We need the finger knob for the levelling screws of a surveying instrument, 9,000 a year. Take the screw's axis and the top of its 9.0 mm shoulder as datum, up positive. The shoulder runs down to -8.6, and the knob must stay fast on it. Above the datum the screw is an 8 mm thread of 0.75 pitch. A brass nut, 16 mm across, travels on it with its lower face between +10 and 0. At 0 it must land on the knob, which is the lower end stop.

A spring plate comes up to -7.8, and the instrument's body comes down to +9 at its lowest. Levelling leans the screw, and the body with it, up to 6.5 degrees over the spring plate, about a point 10.5 below the datum. Wet or gloved fingers turn the knob outdoors. One millimetre of movement at the rim should raise the foot by less than 0.01 mm.

Fine levelling needs at least 24 mm across, and gloved fingers want more. At 38 mm, 1 mm at the rim lifts the foot 0.75 / (π × 38) = 0.006 mm.

At 9,000 a year I mould it in PC-ABS. A solid disc this size would sink and cool slowly, so it is hollow from below, with walls of about 2 to 3 mm and draft both ways.

The hub's bore is 8.94 mm over 3 mm of length, a press fit on the 9.0 shoulder, and it widens below as a lead-in. The hub's top is flush with the shoulder. Round it, a recess 5.5 deep and 16.6 wide at the floor takes the 16 mm nut, which lands on that floor at the end of travel. The knob can thus overlap the nut and still be 11 mm tall, clear of the body above. Upright, the hub stands 2.3 mm over the plate below; at the screw's full lean the rim comes down 2.2 mm, so an outer wall level with the hub would keep only 0.1 mm. A moulded rim on a pressed-on hub can be out by more than that, and could rub on the plate. So the outer wall ends 0.4 mm higher than the hub, which leaves 0.5 mm.

Thirty-six flutes, 0.7 deep, give wet fingers a grip and run the full height, so they draw straight from the mould.

On a plain shoulder the knob doesn't surely stay fast. The 0.06 mm of squeeze presses with about 8 MPa on 85 mm² of steel, which at a friction of 0.2 holds 0.6 N m when new and about half of that once the plastic has relaxed; fingers can put about 1 N m into a knob of this size at an end stop. So I ask the screw's designer for a light straight knurl on the top 3 mm of the shoulder, 0.8 mm in pitch and 9.1 mm across its crests, which bites into the bore. The lead-in, 9.4 mm wide at its mouth, passes over it.

The knurl's 35 crests reach 0.08 mm into the bore. Over 2.7 mm of length, which allows for a chamfer, that is 7.6 mm² of flank, and 1 N m presses on it with 29 MPa; PC-ABS yields at about 50. If the hub stretches and takes half of that bite away, the relaxed friction still carries 0.3 N m, and the crests carry the other 0.7 at 41 MPa.

The part in CadQuery (millimetres):

```python
"""Foot knob. z = 0 is its hub's underside, 5.5 below the top of the screw's shoulder; up is positive. KNOB_Z and FOOT_NUT_Z are heights above the instrument's underside."""

import math
import cadquery as cq


def slope(angle):
    return math.tan(math.radians(angle))


SHEET_DRAFT = 1
LEVEL_TRAVEL = 5
KNOB_Z, KNOB_H, KNOB_D, KNOB_RIBS = 14, 11, 38, 36
FOOT_NUT_Z = 24.5
KNOB_FLOOR = FOOT_NUT_Z - LEVEL_TRAVEL


def chamfered(section):
    """A section's corner points, with its chamfers worked in."""
    points = []
    for before, corner, after in zip(section[-1:] + section[:-1], section, section[1:] + section[:1]):
        here = cq.Vector(*corner[:2])
        if len(corner) == 2:
            points.append(corner)
        else:
            points += [(here + (cq.Vector(*other[:2]) - here).normalized() * corner[2]).toTuple()[:2] for other in (before, after)]
    return points


r, floor = KNOB_D / 2, KNOB_FLOOR - KNOB_Z
rim = 0.4  # the outer wall ends so much higher than the hub, and clears the spring plate when the screw leans
section = [(4.47, floor - 3), (4.7, 0), (6.8, 0), (6.9, floor - 2.2), (10.4, floor - 2.2, 1), (10.6, KNOB_H - 2.2), (r - 3, KNOB_H - 2.2, 0.8), (r - 2.8, rim), (r, rim),
           (r - 0.2, KNOB_H, 0.9), (8.5, KNOB_H, 0.4), (8.3, floor), (4.47, floor)]
knob = cq.Workplane("XZ").polyline(chamfered(section)).close().revolve(360, (0, 0, 0), (0, 1, 0))

flute_d, flute_deep = 2, 0.7
flute = cq.Solid.makeCone(flute_d / 2, flute_d / 2 + KNOB_H * slope(SHEET_DRAFT), KNOB_H)
flutes = (
    cq.Workplane("XY")
    .polarArray(r + flute_d / 2 - flute_deep, 0, 360, KNOB_RIBS)
    .eachpoint(lambda loc: flute.moved(loc))
)

result = knob.cut(flutes)
```
